A manipulator carried on forklift forks must not slide off when the truck brakes. Please design the removable pin that lies behind one fork's shank.

Measure along the pin from the inner face of the first lug. Two 15 mm lugs hold it, at 0 to 15 and 70 to 85 mm, with 33 mm holes. The fork stands somewhere between 93 and 253 mm and is 80 to 150 mm wide. The pin must reach across that whole space, because the fork's position varies.

Worst case: one pin alone takes 7 kN, from an 80 mm fork at the far end. The driver fits and removes the pin by hand, outdoors, from the first lug's side. It must not work loose on rough ground. There are two on each machine, 40 a year.

Beyond the second lug the pin is a cantilever. As it bends, the fork's near edge carries, at 173 mm, which is 88 mm from the lug: 7 kN × 88 mm = 0.62 kN m. A 32 mm shank, 1 mm loose in the holes, then sees 190 MPa. If the fork bore evenly, the arm would be 128 mm and the stress 280 MPa, still below the 305 MPa yield of normalised C45.

The pin is turned from C45 bar and zinc-plated. The shank is 253 mm long, so it crosses the whole space. A 43 mm head, 8 mm thick, stops it at the first lug, and a 2 mm chamfer helps it find the second hole.

A 6.5 mm cross hole, 25 mm from the head, takes a 6 mm spring clip between the lugs. The bending moment there is only about a quarter of the peak, so the hole doesn't weaken the pin where it matters.

The model, in OpenSCAD:

```openscad
// Heel pin. Lies in two horns and across the whole pocket behind the fork's heel, so that the machine can't slide off.
//
// If one pin alone takes the 7 kN of a 0.5 g stop, from an 80 mm fork against the outer wall, it bends to 190 MPa

$fn = 96;

PLATE = 15;
LIGHT = 8;
POCKET_X = 497;
POCKET_W = 160;
POCKET_IN = POCKET_X - POCKET_W / 2 - LIGHT;
POCKET_OUT = POCKET_X + POCKET_W / 2;
HEEL_PIN_D = 32;
HEEL_PIN_HEAD = 43;
HORN_PITCH = 70;
HORN_XS = [POCKET_IN - PLATE, POCKET_IN - PLATE - HORN_PITCH];
HEEL_PIN_L = POCKET_OUT - HORN_XS[1];
CLIP_HOLE = 6.5;
CLIP_AT = PLATE + 10;
PIN_CHAMFER = 2;

r = HEEL_PIN_D / 2;
head = HEEL_PIN_HEAD / 2;

module pin() {
    difference() {
        // Points (radius, z) of a round piece.
        rotate_extrude()
            polygon([
                [0, -LIGHT],
                [head - 1, -LIGHT],
                [head, 1 - LIGHT],
                [head, 0],
                [r, 0],
                [r, HEEL_PIN_L - PIN_CHAMFER],
                [r - PIN_CHAMFER, HEEL_PIN_L],
                [0, HEEL_PIN_L]
            ]);

        translate([0, 0, CLIP_AT])
            rotate([0, 90, 0])
                cylinder(d = CLIP_HOLE, h = HEEL_PIN_HEAD, center = true);
    }
}

pin();
```
